Wafer boxes stand on open shelves of thin rods in a cleanroom cart. The rods are too limber to span the cart alone, so each box place needs a support beneath them, running from front to back.

Positions are from the axis of the shelf's back tube, 25 mm in diameter, which lies above the rods and stops the boxes:
- Seven 6.35 mm rods to support. The hindmost is 25.3 mm forward and 32.8 mm down; the others follow at 50.8 mm pitch, rising 5 degrees forward.
- Front support: a horizontal 9 mm bar, 381 mm forward and 9.9 mm down.
- Back support: the underside of the back tube. Stay clear of the box in front of it.

Duty:
- 100 N from one box place, with at most 2 mm of sag.
- At least 70 % of the shelf stays open to falling air.
- Wiped with isopropanol and water.

Make 1,200 a year.

A round bar under the deck, turned up at the back, reaches both supports in one piece.

- **Section:** 10 mm rod, 304 stainless. With the whole 100 N at mid-span it sees 100 x 376 / 4 / 98 = 96 MPa, against 205 MPa for welded 304. It sags 100 x 376³ / (48 x 193,000 x 491) = 1.2 mm. An 8 mm rod would sag 2.9 mm.
- **Run:** straight and sloped at 5 degrees, so it touches all seven rods and can be resistance-welded to them at the crossings.
- **Back end:** bent up directly below the back tube's axis, so the load pulls straight on the weld. The upright part stays 7.5 mm behind the tube's front face, out of the box's way.
- **Bend:** 15 mm radius on the centre line, which is one rod diameter on the inside. It starts about 10 mm behind the last crossing.
- **Ends:** 0.15 mm short of each support, as a root gap for the weld.

Seen from above it is only 10 mm wide, so it blocks little air.

CAD program (build123d, mm):

```python
"""Cross rod. The origin is the corner of its centre line, 43.2 mm straight below the back tube's axis; -Y is forward, +Z is up."""

from math import cos, radians, sin, tan
from build123d import *

DEPTH = 406
TUBE = 25
Y = (DEPTH - TUBE) / 2
FIT_UP = 0.15  # root gap at each end
SHELF_Z = 279
TILT = 5
BACK_Z = 314
DECK_ROD = 6.35
ROD = 9
CROSS_ROD, CROSS_BEND = 10, 15  # one under each box place
R = TUBE / 2
SIN, COS, TAN = (f(radians(TILT)) for f in (sin, cos, tan))
CROSS_Z = SHELF_Z - (DECK_ROD + CROSS_ROD) / 2 / COS  # height of the rod's axis right below the back tube's axis
CROSS_REACH = 2 * Y - ROD / 2 - FIT_UP  # it butts on the 9 mm bar in front, and under the back tube behind
CROSS_PATH = [(0, -CROSS_REACH, CROSS_REACH * TAN), (0, 0, 0), (0, 0, BACK_Z - R - FIT_UP - CROSS_Z)]
path = CROSS_PATH
d = CROSS_ROD
radius = CROSS_BEND
wall = 0

with BuildPart() as part:
    with BuildLine():
        FilletPolyline(*path, radius=radius)
    with BuildSketch(Plane(path[0], z_dir=Vector(path[1]) - path[0])):
        Circle(d / 2)
        if wall:
            Circle(d / 2 - wall, mode=Mode.SUBTRACT)
    sweep()

result = part.part
```
